A palletizing arm stands on a column that slides up and down by 500 mm. Please design the column's shaft. Heights are for the lowered position, above the floor.

- On top, at 1,354 mm, a head plate is welded on. It carries the arm's round foot, 220 mm across.
- At the bottom, at 360 mm, a plate for the ball nut is welded on. The nut, 50 mm across, and its 32 mm screw run up inside, on the axis.
- Behind, a guide plate is welded on from 340 to 640 mm, its front face 110 mm from the axis.
- On the front, an energy chain hangs from two M5 screws, 25 mm to the right of centre, at 1,304 and 1,264 mm.

The arm reaches 1.83 m and bends the column with 750 N m. The column's own bending may lower the arm's end by 0.5 mm at most. 500 a year.

Stiffness decides here, not strength. I take square box section in S235, 220 × 220 × 5 mm, sawn to 994 mm. It is as wide as the arm's foot, its flat rear lies on the guide plate 110 mm from the axis, and 210 mm inside leaves ample room for nut and screw.

Its second moment is about 3.2 × 10⁷ mm⁴. Above the guide plate 714 mm are free, so 750 N m tilts the top by 750,000 × 714 / (210,000 × 3.2 × 10⁷) = 0.00008 rad. At 1.83 m that is about 0.15 mm, well inside the limit. The bending stress is under 3 MPa.

The 5 mm wall also gives the M5 chain screws six turns of thread, so they need no nuts inside a closed tube. Those two tapped holes are the only machining before welding.

The part in build123d (millimetres):

```python
"""Column tube."""

from build123d import *

DOWN = (Align.CENTER, Align.CENTER, Align.MAX)
COLUMN = 220
COLUMN_WALL = 5
COLUMN_R = 12
COLUMN_TOP = 1372
HEAD_T = 18
COLUMN_BOTTOM = 360
BOX_Z = 1344
DRAG_PITCH = 40
DRAG_X = 25


def facing(way, *points):
    """Places at these points, with their +z along "+x", "-y" and so on."""
    turn = {"+x": (0, 90, 0), "-x": (0, -90, 0), "+y": (-90, 0, 0), "-y": (90, 0, 0), "+z": (0, 0, 0), "-z": (180, 0, 0)}[way]
    return [Pos(*point) * Rot(*turn) for point in points]


def box_section(size, wall, radius, plane):
    with BuildSketch(plane) as sketch:
        RectangleRounded(size, size, radius)
        RectangleRounded(size - 2 * wall, size - 2 * wall, radius - wall, mode=Mode.SUBTRACT)
    return sketch.sketch


def drilled(spots, d, depth):
    with Locations(*spots):
        Cylinder(d / 2, depth, align=DOWN, mode=Mode.SUBTRACT)


def drag_screws(y):
    return facing("-y", *[(DRAG_X, y, BOX_Z - k * DRAG_PITCH) for k in (1, 2)])


with BuildPart() as tube:
    extrude(box_section(COLUMN, COLUMN_WALL, COLUMN_R, Plane.XY.offset(COLUMN_BOTTOM)), COLUMN_TOP - HEAD_T - COLUMN_BOTTOM)
    drilled(drag_screws(-COLUMN / 2), 5, COLUMN_WALL)

result = tube.part
```
